- Turns two rubber-like tyred wheels by friction in a pipe rotator. 300 a year.
- Datum: the tyres' middle plane, on the roller's axis; rear is positive.
- Wheels: 250 mm across and 50 wide, axles 194.2 mm from the roller's axis. Each tyre is to be squeezed 0.8 mm, with about 2.5 kN. The wheels can shift 0.95 mm each way.
- Shaft: 24.98 mm, with an 8 mm wide key standing 3 mm proud from −12 to 44. A shaft collar begins at 49.5.
- Torque: 105 N m, 130 at the current limit, both ways, up to 3.75 rpm.
- Room: a front bearing begins at −58.5. For assembly the roller passes an arch 146 mm wide.
- It must not wander along the shaft, or wear the tyres.

Axle distance plus squeeze, less the wheel's radius, gives 194.2 + 0.8 − 125 = 70 mm, so the roller is 140 mm across. It is turned from C45, and the tread is left smooth, because a knurl would file the tyres.

The tyres sweep 50 + 2 × 0.95 = 51.9 mm. A 55 mm rim with 1.5 mm chamfers has a 52 mm flat, just enough to keep their edges supported.

The 48 mm hub runs back to the collar at 49.5, which sets the roller's place. An M8 set screw at 40, behind the rim where a key can reach it, presses on the shaft's key and keeps the roller there. At 130 N m the key carries 10.4 kN over 3 × 48 mm, or 72 MPa.

A recess in the front face, 125 mm across and 22 deep around the hub, takes out 1.8 kg. The keyway is broached right through, 3.3 mm deep.

The part in CadQuery (millimetres):

```python
"""Drive roller."""

import cadquery as cq

ROLLER_D = 140
LEAD_IN = 0.5
ROLLER_CHAMFER, ROLLER_HUB_D = 1.5, 48
RECESS_D, RECESS_DEPTH, RECESS_R = 125, 22, 4
ROLLER_W, ROLLER_BOSS_L, SET_SCREW_Y = 55, 22, 40
SET_SCREW = (8, 8)  # on the key, with thread locker
SHAFT_BORE = 25
KEY_W = 8
HUB_KEY_DEPTH = 3.3


front = -ROLLER_W / 2
recess_floor = front + RECESS_DEPTH

roller = (
    cq.Workplane("XY", origin=(0, 0, front))
    .circle(ROLLER_D / 2)
    .extrude(ROLLER_W)
    .edges("%CIRCLE")
    .chamfer(ROLLER_CHAMFER)
    .faces(">Z")
    .workplane()
    .circle(ROLLER_HUB_D / 2)
    .extrude(ROLLER_BOSS_L)
)

recess = (
    cq.Workplane("XY", origin=(0, 0, front))
    .circle(RECESS_D / 2)
    .circle(ROLLER_HUB_D / 2)
    .extrude(RECESS_DEPTH)
)
roller = (
    roller.cut(recess)
    .edges(cq.selectors.BoxSelector((-1, -1, recess_floor - 1), (1, 1, recess_floor + 1)))
    .fillet(RECESS_R)
    .faces(">Z")
    .workplane()
    .hole(SHAFT_BORE)
)

# both ends of the hub, inside and out
roller = (
    roller.faces("<Z or >Z")
    .edges("%CIRCLE")
    .filter(lambda edge: edge.radius() < ROLLER_HUB_D / 2 + 0.001)
    .chamfer(LEAD_IN)
)

keyway = cq.Workplane("XY", origin=(0, 0, front)).box(
    SHAFT_BORE / 2 + HUB_KEY_DEPTH, KEY_W, ROLLER_W + ROLLER_BOSS_L, centered=(False, True, False)
)
set_screw_hole = (
    cq.Workplane("YZ")
    .center(0, SET_SCREW_Y)
    .circle(SET_SCREW[0] / 2)
    .extrude(ROLLER_HUB_D)
)

result = roller.cut(keyway).cut(set_screw_hole)
```
